Circuit boards in a robot's frame sit behind a flat screwed cover. Design the seal between cover and frame.

Measured from the centre of the opening:
- opening in the frame 204 × 140, corner radius 12, in a flat machined face that is larger than the cover;
- cover 240 × 176, corner radius 8, in 3 mm sheet;
- M6 screws at (±111, ±79);
- a steel washer on each screw, 12 outside and 1.6 thick, sits between the two faces and sets their gap.

It must keep out grain and lime dust and the odd splash, and survive being opened for a battery change every year or two. The sheet cover must not be bowed by it. We build 400 robots a year, with one of these in each.

The washers fix the gap at 1.6 mm, so what is left to choose is how hard the seal is squeezed. Foam 2.5 thick is pressed down by 0.9, or 36%. That takes up unevenness in a thin cover, and foam pushes back far less than solid rubber would. Closed cells keep splashes from soaking through.

The outline follows the cover, 240 × 176, and the window follows the opening, 204 × 140, which leaves a band 18 wide. The washers lie inside the band: four 12 mm holes at the screws leave 3 mm of foam towards the rim and over 11 towards the window, so the seal runs unbroken past each one.

One stroke of a steel-rule die cuts outline, window and holes from sheet. Such a die is cheap enough for 400 a year, and the radii of 8 and 12 are easy to bend into its rule.

The part in build123d (millimetres):

```python
"""Service gasket."""

from collections import namedtuple
from build123d import *

Holes = namedtuple("Holes", "out level spots d depth kind sink", defaults=("drill", None))  # sink: spot face (d, height)
Bore = namedtuple("Bore", "out level at d depth cored above lead", defaults=(0, 0, 0))  # cored: the hole before it
Pocket = namedtuple("Pocket", "out level at size r depth above turn", defaults=(0,))
Slot = namedtuple("Slot", "out level at size depth turn above", defaults=(0,))  # its flanks are finished to H7
Groove = namedtuple("Groove", "out level at d width")
PIPE = 16.7  # ISO 7-1, R 3/8
PITCH = {3: 0.5, 4: 0.7, 5: 0.8, 6: 1, 8: 1.25, 10: 1.5, 12: 1.75, 16: 2, PIPE: 1.337, 20: 2.5, 24: 3, 30: 2}  # M30 is fine
GASKET = 2.5
WASHER = 12
MIDDLE = (0, 0)


def corners(u, v, about=MIDDLE):
    return [(about[0] + a * u, about[1] + b * v) for a, b in ((1, 1), (-1, 1), (-1, -1), (1, -1))]


BAY_OPENING = (204, 140)
BAY_COVER = (240, 176)
BAY_HOLES = corners(111, 79)
WAY = {"+X": Vector(1, 0, 0), "-X": Vector(-1, 0, 0), "+Y": Vector(0, 1, 0), "-Y": Vector(0, -1, 0), "+Z": Vector(0, 0, 1), "-Z": Vector(0, 0, -1)}
CUT = Mode.SUBTRACT


def spot(out, level, at=MIDDLE):
    return Vector({"X": (level, at[0], at[1]), "Y": (at[0], level, at[1]), "Z": (at[0], at[1], level)}[out[-1]])


def seat(out, level=0, at=MIDDLE):
    """The place of something that stands on a face, with its z along out."""
    return Plane(spot(out, level, at), x_dir=(0, 1, 0) if out[1] == "X" else (1, 0, 0), z_dir=WAY[out]).location


def seats(holes, lift=0):
    return [seat(holes.out, holes.level, at) * Pos(0, 0, lift) for at in holes.spots]


def tap_drill(d):
    return round(d - PITCH[d] + 0.01, 1)


def removed(cut):
    """The solids that a face, a seat, a pocket or a set of holes takes away."""
    if isinstance(cut, Holes):
        r, deep = cut.d / 2, cut.depth + 0.5 * ("through" in cut.kind)
        top = [(0, cut.sink[1]), (cut.sink[0] / 2, cut.sink[1]), (cut.sink[0] / 2, 0)] if cut.sink else [(0, 0)]
        under = {"tap": lambda: (tap_drill(cut.d) / 2, 2 * PITCH[cut.d]), "ream": lambda: (r - 0.1, 1)}.get(cut.kind)
        floor = [(under()[0], -deep), (under()[0], -deep - under()[1]), (0, -deep - under()[1])] if under else [(0, -deep)]
        profile, places = top + [(r, 0), (r, -deep)] * bool(deep) + floor, seats(cut)
    elif isinstance(cut, Bore):
        r, hub, top = cut.d / 2, max(-cut.cored / 2, 0), cut.above + 0.2
        wall = [(r + cut.lead, top), (r + cut.lead, 0), (r, -cut.lead)] if cut.lead else [(r, top)]
        profile, places = [(hub, top), *wall, (r, -cut.depth), (hub, -cut.depth)], [seat(cut.out, cut.level, cut.at)]
    elif isinstance(cut, Groove):
        profile, places = [(0, 0), (cut.d / 2, 0), (cut.d / 2, cut.width), (0, cut.width)], [seat(cut.out, cut.level, cut.at)]
    else:
        depth = getattr(cut, "depth", 0)
        with BuildPart(mode=Mode.PRIVATE) as pocket:
            with BuildSketch(Plane(seat(cut.out, cut.level, cut.at)).offset(-depth)):
                if isinstance(cut, Slot):
                    SlotOverall(*cut.size, rotation=cut.turn)
                else:
                    RectangleRounded(*cut.size, getattr(cut, "r", 1), rotation=getattr(cut, "turn", 0))
            extrude(amount=depth + cut.above + 0.2)
        return pocket.solids()
    hole = Solid.revolve(Face(Wire.make_polygon([(r, 0, z) for r, z in profile])), 360, Axis.Z)
    return [hole.moved(place) for place in places]


def machine(*cuts):
    """Cuts them into the part that is being built, one side after the other."""
    for side in dict.fromkeys(cut.out for cut in cuts):
        add([solid for cut in cuts if cut.out == side for solid in removed(cut)], mode=CUT)


def panel(size, thickness, holes, corner=8, cuts=()):
    """A flat piece: a rounded rectangle or a disc, with round holes given as (d, places)."""
    with BuildPart() as piece:
        with BuildSketch():
            RectangleRounded(*size, corner) if isinstance(size, tuple) else Circle(size / 2)
            for d, places in holes:
                with Locations(*places):
                    Circle(d / 2, mode=CUT)
        extrude(amount=thickness)
        machine(*cuts)
    return piece.part


size = BAY_COVER
window = BAY_OPENING
holes = BAY_HOLES

result = panel(size, GASKET, [(WASHER, holes)], cuts=[Pocket("+Z", GASKET, MIDDLE, window, 12, GASKET + 1, 0)])
```
